The rear end of a 100 mm servo motor carries the rear bearing and resolver and passes the winding's leads to a terminal box on top, in dust and splashes, 3,000 times a year. From its front joint face, with y up and x to the right seen from behind, it enters an 84 mm register 7 mm deep, meets M4 threads at (±40, ±23) and a 3 mm dowel at (26, -45), clears end turns 74.3 mm across up to 6.5 mm, and holds a 35 × 11 mm bearing from 7 mm with a 2 mm spring space behind it (185 N sideways, 115 N rearward), then a resolver, 52.4 mm across a 12 mm rim, from 25 to 50 mm. The box sits 49 mm above the axis on M4 screws at x ±21.5, 10 and 55 mm back, with an M20 × 1.5 lead passage at x 10, 39 mm back; the largest plug is 14 × 6.5 mm, and a flat cover closes the rear at 67 mm. Inside, an M3 screw holds the ring lug of the earth lead; on the right side, four 2 mm rivets at 55.5 × 29 mm hold the rating plate.

So many seats in one shell would mean hours of milling from solid, so this is a pressure die casting in A380, parted at the joint face. Only fits, joints, screw seats and holes are machined.

Outside it is a cross with 0.6 degrees of draft. Inside, a conical wall runs back from the spigot, clears the end turns and carries both bearing and resolver. A cast crescent opening, 14 mm wide, lets the plugs through under the box.

The bearing's bore is 35.02 mm, so that the outer ring floats on its spring. An O-ring groove of 37.6 mm squeezes a 1.5 mm cord by 13%, which stops the ring from creeping. The resolver's seat is 52.46 mm, with three bosses for clamps, so the resolver can be turned for timing.

The spigot carries an O-ring, and the four M4 screws lie outside it. Their heads are inside the housing, so each needs a bonded sealing washer, 4.5 × 7 × 1 mm, or water follows the screw in. Filled corners and ribs at the rear rim take the cover's screws.

The part in build123d (millimetres):

```python
"""Rear housing."""

from functools import cache
from math import cos, radians, sin, sqrt, tan
from build123d import *

FRAME = 100
ARM_EDGE_R = 1
LEAD_IN = 0.5
THREADS = {3: (0.5, 2.5, 3.4), 4: (0.7, 3.3, 4.5), 6: (1, 5, 6.6), 16: (1.5, 14.5, 16.5), 20: (1.5, 18.5, 20.5)}
DRILL_POINT = 140
FLANGE_T = 16
REGISTER_D, REGISTER_DEPTH = 84, 7
SPIGOT_D, SPIGOT_BORE, SPIGOT_H = REGISTER_D - 0.06, 77, REGISTER_DEPTH - 0.5  # the rear spigot ends 2 behind the stack
ORING_GROOVE_W = 2.1
SPIGOT_GROOVE_D, SPIGOT_GROOVE_AT = 81.7, 2.6
DOWEL_SLIP_D = 3.3
DOWEL_SLIP_DEPTH = 4
REAR_DOWEL = (26, -45)
BODY_L = 81
REAR_SCREWS = [(x, y) for x in (40, -40) for y in (23, -23)]
REAR_AT = FLANGE_T + BODY_L
REAR_L = 67
REAR_ARM_HALF, REAR_SCOOP_R = 30.8, 11.3
REAR_DRAFT = 0.6
BOX_SEAT = 49
REAR_CORE_DRAFT, REAR_WALL, REAR_TOP_INSIDE = 1, 3.7, 43.5
DIE_STOCK, DIE_FILLET = 0.5, 0.8
REAR_INNER_SCOOP_R, ROOM_R, CORNER_FILL, SEAT_THREAD_DEPTH = 12, 2, 6, 8.5
FRONT_WALL_T, REAR_SCREW_SEAT, SPOTFACE_D = 4.5, 4, 7.5
REAR_BEARING = (15, 35, 11, 21.4)  # 6202
REAR_BEARING_AT = 104
REAR_BORE_D = REAR_BEARING[1] + 0.02  # H7: the outer ring floats
REAR_HUB_D, REAR_HUB_AT, REAR_LIP_D = 43, 6, 26
WAVE_GAP = 2
REAR_BORE_END = REAR_BEARING_AT - REAR_AT + REAR_BEARING[2] + WAVE_GAP
CREEP_GROOVE_D = 37.6
CREEP_GROOVE_AT = REAR_BEARING_AT - REAR_AT + REAR_BEARING[2] / 2
CONE_AT, CONE_WALL = 9, 3.5  # the bearing wall turns inward well behind the end turns
CRESCENT_R, CRESCENT_W, CRESCENT_ARC, CRESCENT_END = 38, 14, 50, 24  # a cast opening, which the plugs pass
RESOLVER_AT = 122
RESOLVER_D = 52.4
RESOLVER_RIM = 12
RESOLVER_SEAT = RESOLVER_AT - REAR_AT
RESOLVER_SEAT_D, RESOLVER_RING_D = RESOLVER_D + 0.06, 59
RESOLVER_RING_TOP = RESOLVER_SEAT + RESOLVER_RIM
CLAMP_CIRCLE_R, CLAMP_ANGLES, BOND_ANGLE = 30.2, (30, 150, 270), 180
CLAMP_BOSS_D = 8.5
BOND_BOSS_D = 7
HEEL_LAND_R, CLAMP_RELIEF_AT = 32.4, RESOLVER_RING_TOP - 0.5
M3_THREAD_DEPTH, M3_DRILL_DEPTH = 8.5, 10.5
COVER_RIB_AT, COVER_RIB_R = (45, 14), 3.5
COVER_SCREWS = [(i * x, j * y) for x, y in ((26, 45), COVER_RIB_AT) for i in (1, -1) for j in (1, -1)]
PLATE_UP = -5
PLATE_MIDDLE = 34.5
RIVET_PITCH = (55.5, 29)
RIVET_D = 2
SPARE_HOLE_UP = 19
RIVET_HOLE_DEPTH = 2.6
BOX_L = 70
BOX_AT = REAR_AT + BOX_L / 2
BOX_SCREWS = [(x, y) for x in (21.5, -21.5) for y in (-25, 20)]
NIPPLE_AT = (-10, 4)
NIPPLE_D = 20
BOTTOM = (Align.CENTER, Align.CENTER, Align.MIN)
TOP = (Align.CENTER, Align.CENTER, Align.MAX)


def slope(angle):
    return tan(radians(angle))


def polar(radius, angle):
    return radius * cos(radians(angle)), radius * sin(radians(angle))


def turned_by(corners, angle):
    c, s = polar(1, angle)
    return [(x * c - y * s, x * s + y * c, r) for x, y, r in corners]


def four_times(corners):
    return [corner for angle in range(0, 360, 90) for corner in turned_by(corners, angle)]


def rectangle_corners(length, width, r):
    return [(x * length / 2, y * width / 2, r) for x, y in ((1, -1), (1, 1), (-1, 1), (-1, -1))]


def outline(corners, plane=Plane.XY):
    """A face through corners (x, y, radius), given counterclockwise."""
    with BuildSketch(plane) as face:
        with BuildLine():
            FilletPolyline(*[c[:2] for c in corners], radius=[c[2] for c in corners], close=True)
        make_face()
    return face.sketch


def section(*points):
    """Half the section of a round piece, through points (radius, z)."""
    with BuildSketch(Plane.XZ) as half:
        Polygon(*points, align=None)
    return half.sketch


def cast_section(*corners):
    """The same through corners (radius, z, fillet)."""
    return outline(corners, Plane.XZ)


def ring_section(bore, outside, z0, z1):
    return section((bore / 2, z0), (outside / 2, z0), (outside / 2, z1), (bore / 2, z1))


def drilled(d, depth, point=DRILL_POINT):
    """What a drill takes out below z = 0."""
    with BuildPart() as hole:
        revolve(section((0, 0), (0, -depth - d / 2 / slope(point / 2)), (d / 2, -depth), (d / 2, 0)), Axis.Z)
    return hole.part


def tapped(d, thread_depth, drill_depth):
    """What tap drill and tap take out below z = 0."""
    with BuildPart() as hole:
        add(drilled(THREADS[d][1], drill_depth))
        Cylinder(d / 2, thread_depth, align=TOP)
    return hole.part


def circles_at(builder, z, radius):
    return [e for e in builder.edges().filter_by(GeomType.CIRCLE) if abs(e.radius - radius) + abs(e.arc_center.Z - z) < 1e-4]


def from_front(points, z):
    return [Location((x, y, z), (180, 0, 0)) for x, y in points]


def from_rear(points, z):
    return [Location((x, y, z)) for x, y in points]


CLAMP_POINTS = [polar(CLAMP_CIRCLE_R, angle) for angle in CLAMP_ANGLES]
BOND_POINT = polar(CLAMP_CIRCLE_R, BOND_ANGLE)
RIVET_POINTS = [c[:2] for c in rectangle_corners(*RIVET_PITCH, 0)]


def spigot_points(face, way):
    """The spigot from the joint face to its end, with O-ring groove and lead-in; way is the direction it stands in."""
    near, far = SPIGOT_GROOVE_AT - ORING_GROOVE_W / 2, SPIGOT_GROOVE_AT + ORING_GROOVE_W / 2
    r, root = SPIGOT_D / 2, SPIGOT_GROOVE_D / 2
    steps = [(r, 0), (r, near), (root, near), (root, far), (r, far), (r, SPIGOT_H - LEAD_IN), (r - LEAD_IN, SPIGOT_H)]
    return [(radius, face + way * z) for radius, z in steps]


def cross_corners(inset=0, top=FRAME):
    """The rear housing's outline at its joint face, drawn in by inset; top cuts its upper arm lower."""
    reach, half = FRAME / 2 - inset, REAR_ARM_HALF - inset
    corners = four_times([(reach, -half, ARM_EDGE_R), (reach, half, ARM_EDGE_R), (half, half, REAR_SCOOP_R + inset)])
    return [(x, min(y, top), r) for x, y, r in corners]


def rear_room_corners():
    """The mouth of the rear housing: filled corners in two arms, and ribs in the other two, take the cover's screws."""
    reach, half = FRAME / 2 - REAR_INSET - REAR_WALL, REAR_ARM_HALF - REAR_INSET - REAR_WALL
    tip, middle = COVER_RIB_AT[0] - COVER_RIB_R * sqrt(2), COVER_RIB_AT[1]
    ribs = [corner for y in (-middle, middle) for corner in ((reach, y - reach + tip, ROOM_R), (tip, y, COVER_RIB_R), (reach, y + reach - tip, ROOM_R))]

    def two_arms(end):
        side = [(half, half, REAR_INNER_SCOOP_R), (half, reach - CORNER_FILL, ROOM_R), (half + reach - CORNER_FILL - end, end, ROOM_R)]
        return [(reach, -half, ROOM_R), *ribs, (reach, half, ROOM_R), *side, *[(-x, y, r) for x, y, r in side[::-1]]]

    return two_arms(REAR_TOP_INSIDE) + turned_by(two_arms(reach), 180)


REAR_INSET = REAR_L * slope(REAR_DRAFT)
SIDE_FACE_AT = FRAME / 2 - PLATE_MIDDLE * slope(REAR_DRAFT)
PLATE_FACE = Plane((SIDE_FACE_AT, PLATE_UP, PLATE_MIDDLE), x_dir=(sin(radians(REAR_DRAFT)), 0, -cos(radians(REAR_DRAFT))),
                   z_dir=(cos(radians(REAR_DRAFT)), 0, sin(radians(REAR_DRAFT))))
SPARE_HOLES = [(side * RIVET_PITCH[0] / 2, SPARE_HOLE_UP - PLATE_UP) for side in (1, -1)]
BOX_SEAT_FACE = Plane((0, BOX_SEAT, BOX_AT - REAR_AT), x_dir=(1, 0, 0), z_dir=(0, 1, 0))


def bearing_wall_front():
    """Front side of the conical wall that carries rear bearing and resolver, as cast: (radius, z, fillet) from the spigot inward."""
    s, hub, bore, floor = DIE_STOCK, REAR_HUB_D / 2, REAR_BEARING[1] / 2, REAR_BORE_END - DIE_STOCK
    return [(SPIGOT_BORE / 2 + 0.5, -SPIGOT_H - s, 0), (SPIGOT_BORE / 2, CONE_AT, 3), (hub + 5, floor, 3), (hub + 0.6, floor, 1.5), (hub, REAR_HUB_AT - s, 0),
            (bore - s + 0.1, REAR_HUB_AT - s, 0), (bore - s - 0.35, floor, DIE_FILLET), (REAR_LIP_D / 2 - s, floor, 0),
            (REAR_LIP_D / 2 - s - 0.3, RESOLVER_SEAT + s, 0)]


def crescent_core():
    """It stands in the conical wall under the terminal box, and leaves an opening for the stator's leads."""
    with BuildPart() as core:
        with BuildSketch(Plane.XY.offset(FRONT_WALL_T)):
            with BuildLine(mode=Mode.PRIVATE):
                arc = CenterArc((0, 0), CRESCENT_R, 90 - CRESCENT_ARC / 2, CRESCENT_ARC)
            SlotArc(arc, CRESCENT_W)
        extrude(amount=CRESCENT_END - FRONT_WALL_T, taper=-2)
    return core.part


@cache
def rear_housing_casting():
    """Pressure die casting, parted at its joint face."""
    s, end, ring, seat = DIE_STOCK, REAR_L + DIE_STOCK, RESOLVER_RING_D / 2, RESOLVER_D / 2
    top = RESOLVER_RING_TOP + s
    with BuildPart() as casting:
        extrude(outline(cross_corners(-s * slope(REAR_DRAFT)), Plane.XY.offset(-s)), end + s, taper=REAR_DRAFT)
        extrude(outline(rear_room_corners(), Plane.XY.offset(end)), FRONT_WALL_T - end, taper=REAR_CORE_DRAFT, mode=Mode.SUBTRACT)
        # Spigot, conical wall, resolver ring and its bosses
        revolve(section((0, -SPIGOT_H - s), (SPIGOT_D / 2 + s, -SPIGOT_H - s), (SPIGOT_D / 2 + s + 0.2, -s), (0, -s)), Axis.Z)
        fillet(circles_at(casting, -s, SPIGOT_D / 2 + s + 0.2), DIE_FILLET)
        cone = revolve(cast_section((0, FRONT_WALL_T, 0), (SPIGOT_BORE / 2 + 5, FRONT_WALL_T, 0), (SPIGOT_BORE / 2 + CONE_WALL, CONE_AT + 1.5, 3),
                                    (ring + 0.6, REAR_BORE_END + 1, 3), (ring, top, 0), (0, top, 0)), Axis.Z, mode=Mode.PRIVATE)
        add(cone - crescent_core())
        with BuildSketch(Plane.XY.offset(top)):
            with Locations(*CLAMP_POINTS):
                Circle(CLAMP_BOSS_D / 2)
            with Locations(BOND_POINT):
                Circle(BOND_BOSS_D / 2)
        extrude(amount=10 - top, taper=-1.5)
        revolve(cast_section((0, RESOLVER_SEAT + s, 0), (seat - s - 0.3, RESOLVER_SEAT + s, DIE_FILLET), (seat - s + 0.1, top, 0), (0, top, 0)),
                Axis.Z, mode=Mode.SUBTRACT)
        revolve(cast_section((0, RESOLVER_SEAT + s, 0), (0, -SPIGOT_H - s, 0), *bearing_wall_front()), Axis.Z, mode=Mode.SUBTRACT)
    return casting.part


out, c, bore, seat = FRAME, LEAD_IN, REAR_BORE_D / 2, RESOLVER_SEAT_D / 2
with BuildPart() as housing:
    add(rear_housing_casting())
    # Joint face and spigot
    revolve(section((0, -10), (out, -10), (out, 0), *spigot_points(0, -1), (0, -SPIGOT_H)), Axis.Z, mode=Mode.SUBTRACT)
    # Bearing bore with its O-ring groove, and resolver seat
    revolve(section((0, 0), (REAR_HUB_D / 2 + 1, 0), (REAR_HUB_D / 2 + 1, REAR_HUB_AT), (bore + c, REAR_HUB_AT), (bore, REAR_HUB_AT + c),
                    (bore, REAR_BORE_END), (REAR_LIP_D / 2, REAR_BORE_END), (REAR_LIP_D / 2, RESOLVER_SEAT), (seat, RESOLVER_SEAT),
                    (seat, CLAMP_RELIEF_AT - c), (seat + c, CLAMP_RELIEF_AT), (HEEL_LAND_R, CLAMP_RELIEF_AT), (HEEL_LAND_R, RESOLVER_RING_TOP),
                    (CLAMP_CIRCLE_R + 5, RESOLVER_RING_TOP), (CLAMP_CIRCLE_R + 5, REAR_L), (out, REAR_L), (out, REAR_L + 5), (0, REAR_L + 5)),
            Axis.Z, mode=Mode.SUBTRACT)
    revolve(ring_section(REAR_LIP_D, CREEP_GROOVE_D, CREEP_GROOVE_AT - ORING_GROOVE_W / 2, CREEP_GROOVE_AT + ORING_GROOVE_W / 2),
            Axis.Z, mode=Mode.SUBTRACT)
    with Locations(*from_rear(REAR_SCREWS, REAR_L)):
        CounterBoreHole(THREADS[4][2] / 2, SPOTFACE_D / 2, REAR_L - REAR_SCREW_SEAT)
    with Locations(*from_rear([BOND_POINT], CLAMP_RELIEF_AT)):
        Cylinder(SPOTFACE_D / 2, 2, align=BOTTOM, mode=Mode.SUBTRACT)
    with Locations(*from_rear(COVER_SCREWS, REAR_L), *from_rear([*CLAMP_POINTS, BOND_POINT], CLAMP_RELIEF_AT)):
        add(tapped(3, M3_THREAD_DEPTH, M3_DRILL_DEPTH), mode=Mode.SUBTRACT)
    with Locations(*from_front([REAR_DOWEL], 0)):
        add(drilled(DOWEL_SLIP_D, DOWEL_SLIP_DEPTH), mode=Mode.SUBTRACT)
    # Seat of the terminal box
    split(bisect_by=BOX_SEAT_FACE, keep=Keep.BOTTOM)
    with Locations(BOX_SEAT_FACE):
        with Locations(*[(x, -y) for x, y in BOX_SCREWS]):
            add(tapped(4, SEAT_THREAD_DEPTH, SEAT_THREAD_DEPTH + 1.5), mode=Mode.SUBTRACT)
        with Locations((-NIPPLE_AT[0], -NIPPLE_AT[1])):
            Cylinder(NIPPLE_D / 2, SEAT_THREAD_DEPTH, align=TOP, mode=Mode.SUBTRACT)
    with Locations(PLATE_FACE):
        with Locations(*RIVET_POINTS, *SPARE_HOLES):
            add(drilled(RIVET_D, RIVET_HOLE_DEPTH, 118), mode=Mode.SUBTRACT)

result = housing.part
```
